Where a landing leg meets its brace, a clamped fitting holds both tubes. It is split on the plane that contains both tube axes. Design the half on the +x side of that plane.

Datum: the point where the axes cross, z up the leg, y toward the brace. The leg is a 30 mm tube that runs straight through. M5 bolts cross it at z = +48 and −14 mm. The brace is a 20 mm tube that leaves at 15.3° above square to the leg. It ends 22 mm from the datum, and an M5 bolt crosses it at 39 mm. All bolts run along x and pass through the opposite half too. Their grip over both halves is 38 mm on the leg and 28 mm on the brace.

The brace brings 123 N down onto the fitting. Expect mud, chemicals and sun. Yearly need: 16,000.

The two bores cross at an angle, and a fitting in one piece would need long cores that meet inside it. Split through both axes, each half is an open shell that leaves a plain two-plate mould along x. Glass-filled nylon suits 16,000 a year and doesn't corrode against the tubes.

The half covers the leg from z = −24 to +59 mm and the brace out to 50 mm. Walls are 3.5 mm round both tubes. Its joint face stops 0.15 mm short of the split plane, so the two halves leave a 0.3 mm gap and the bolts clamp the tubes before the faces can meet. The brace's bore narrows at 22 mm, which gives the tube's end a seat.

Round bosses of 12 mm carry flat bolt seats 19 mm from the plane on the leg and 14 mm on the brace, to suit the bolts' grip. The load of 123 N is small for these walls.

CAD program (CadQuery, mm):

```python
"""Tee half A."""

import math
import cadquery as cq

BOLT_HOLE = 5.2
RAIL_Z = 472
RAIL_H = 40
END_RAIL = (130, 202)
LEG_TOP, LEG_FOOT = (109, END_RAIL[1], RAIL_Z - RAIL_H / 2), (256, 327, 19)
LEG = (30, 1.5)
BRACE = (20, 1.5)
TEE_D, TEE_ENDS, TEE_BOLTS, BRANCH_D, BRANCH_L, BRANCH_SEAT, BRANCH_BOLT = 37, (-24, 59), (48, -14), 27, 50, 22, 39

LEG_WAY = cq.Vector(*LEG_TOP) - cq.Vector(*LEG_FOOT)
LEG_RAKE = 90 - math.degrees(LEG_WAY.getAngle(cq.Vector(0, -1, 0)))  # of the brace, from square to the leg
BOLT_SEAT, BRANCH_BOLT_SEAT = 19, 14
SHELL_GAP = 0.3  # between the two halves, so that their bolts clamp the tubes


def tee_bores():
    r = BRACE[0] / 2
    branch = (
        cq.Workplane("XY")
        .polyline([(0, BRANCH_L), (r, BRANCH_L), (r, BRANCH_SEAT), (r - 0.8, BRANCH_SEAT - 0.8), (r - 0.8, 0), (0, 0)])
        .close()
        .revolve(360, (0, 0), (0, 1))
        .rotate((0, 0, 0), (1, 0, 0), LEG_RAKE)
    )
    low, high = TEE_ENDS
    return cq.Workplane("XY", origin=(0, 0, low)).circle(LEG[0] / 2).extrude(high - low).union(branch)


def brace_tee():
    low, high = TEE_ENDS
    branch = (
        cq.Workplane("XY")
        .polyline([(0, 0), (BRANCH_D / 2, 0), (BRANCH_D / 2, BRANCH_L - 0.6), (BRACE[0] / 2 - 1, BRANCH_L), (0, BRANCH_L)])
        .close()
        .revolve(360, (0, 0), (0, 1))
        .edges(cq.selectors.RadiusNthSelector(-1))
        .edges(">Y")
        .fillet(1)
    )
    branch_boss = (
        cq.Workplane("YZ", origin=(8, 0, 0))
        .pushPoints([(BRANCH_BOLT, 0)])
        .circle(6)
        .extrude(BRANCH_BOLT_SEAT - 8, taper=4)
    )
    branch_hole = (
        cq.Workplane("YZ")
        .pushPoints([(BRANCH_BOLT, 0)])
        .circle(BOLT_HOLE / 2)
        .extrude(BRANCH_D, both=True)
    )
    branch = branch.union(branch_boss).cut(branch_hole)

    tee = (
        cq.Workplane("XZ")
        .polyline([(0, low), (LEG[0] / 2 - 1, low), (TEE_D / 2, low + 0.6), (TEE_D / 2, high - 0.6), (LEG[0] / 2 - 1, high), (0, high)])
        .close()
        .revolve(360, (0, 0), (0, 1))
        .edges(cq.selectors.RadiusNthSelector(-1))
        .fillet(1)
    )
    bolts = [(0, z) for z in TEE_BOLTS]
    bosses = cq.Workplane("YZ", origin=(12, 0, 0)).pushPoints(bolts).circle(6).extrude(BOLT_SEAT - 12, taper=4)
    holes = cq.Workplane("YZ").pushPoints(bolts).circle(BOLT_HOLE / 2).extrude(TEE_D, both=True)
    return (
        tee.union(branch.rotate((0, 0, 0), (1, 0, 0), LEG_RAKE))
        .union(bosses)
        .cut(tee_bores())
        .cut(holes)
    )


whole = brace_tee()
half_space = cq.Workplane("YZ", origin=(SHELL_GAP / 2, 0, 0)).rect(200, 200).extrude(TEE_D)

result = whole.intersect(half_space)
```
